- A loose handle that stands in a stove's hot cooking lid and lifts it with one mitted hand. It must not slip out while lifting, yet come away when wanted.
- Datum: the mouth of the lid's socket, level with the lid's face; the lid's middle is at x = −52.
- Socket: 15 mm wide, from x = −28 to 12, 19 mm deep.
- A round bar, 6.6 mm thick, crosses it at x = −14, 3.7 mm below the face.
- A step 13 mm below the face runs from x = −1.5 to 8.
- The lid weighs 11 N.
- 2,000 a year.

The lid hangs off-centre, so its own weight can do the locking. A level toe goes under the bar and a heel bears on the step. About the bar, 11 N x 38 mm is balanced by the heel at about 17 mm: 25 N there, and 36 N up on the bar.

The toe is 12 mm wide, leaving 1.5 mm each side, and 6 mm thick under the bar. Its tip turns up 4 mm behind the bar, so it cannot slide out even if the surfaces are greasy. Tipping the lifter 55° toward the lid's middle frees it.

The handle rises 145 mm and leans 50 mm outward, which takes the hand away from the lid's middle. It swells from 12 mm wide at the foot to 20 mm at the top, for a mitt. Grey iron, cast on its side, forms handle and toe in one piece with no machining.

The model, in CadQuery:

```python
"""Lid lifter."""

import cadquery as cq

BAR_Z = -3.7
BAR_D = 6.6
HEEL_Z = -13
TOE_W = 12
TOE_ROWS = [(1, 6.5), (-9, BAR_Z - BAR_D / 2), (-19, BAR_Z - BAR_D / 2), (-19, -3), (-24, -3), (-24, -9), (-20, HEEL_Z), (5, HEEL_Z), (7, 2)]
LIFTER_ROWS = [(2, 2, 7, 12), (14, 17, 8, 13), (19, 46, 8, 14), (24, 84, 8, 16), (34, 116, 8, 18), (50, 148, 9, 20)]  # out, up, thick, wide


def make_lid_lifter():
    """The origin lies in the mouth of the lid's socket."""
    points = [cq.Vector(x, 0, z) for x, z, _, _ in LIFTER_ROWS]
    params = [0.0]  # chord length along the spine
    for a, b in zip(points, points[1:]):
        params.append(params[-1] + (b - a).Length)
    spine = cq.Edge.makeSpline(points, parameters=params)

    sections = []
    for point, param, (_, _, thick, wide) in zip(points, params, LIFTER_ROWS):
        plane = cq.Plane(origin=point, xDir=(0, 1, 0), normal=spine.tangentAt(param, mode="parameter"))
        sections.append(cq.Workplane(plane).ellipse(wide / 2, thick / 2).val())

    top = cq.Workplane("XY", origin=(0, 0, LIFTER_ROWS[-1][1] - 3)).box(200, 200, 50, centered=(True, True, False))
    lifter = cq.Workplane(obj=cq.Solid.makeLoft(sections)).cut(top).faces(">Z").edges().fillet(1.5)

    outline = cq.Sketch().polygon(TOE_ROWS + TOE_ROWS[:1]).vertices().fillet(1.5)
    toe = cq.Workplane("XZ").placeSketch(outline).extrude(TOE_W / 2, both=True, taper=1)
    return lifter.union(toe)


result = make_lid_lifter()
```
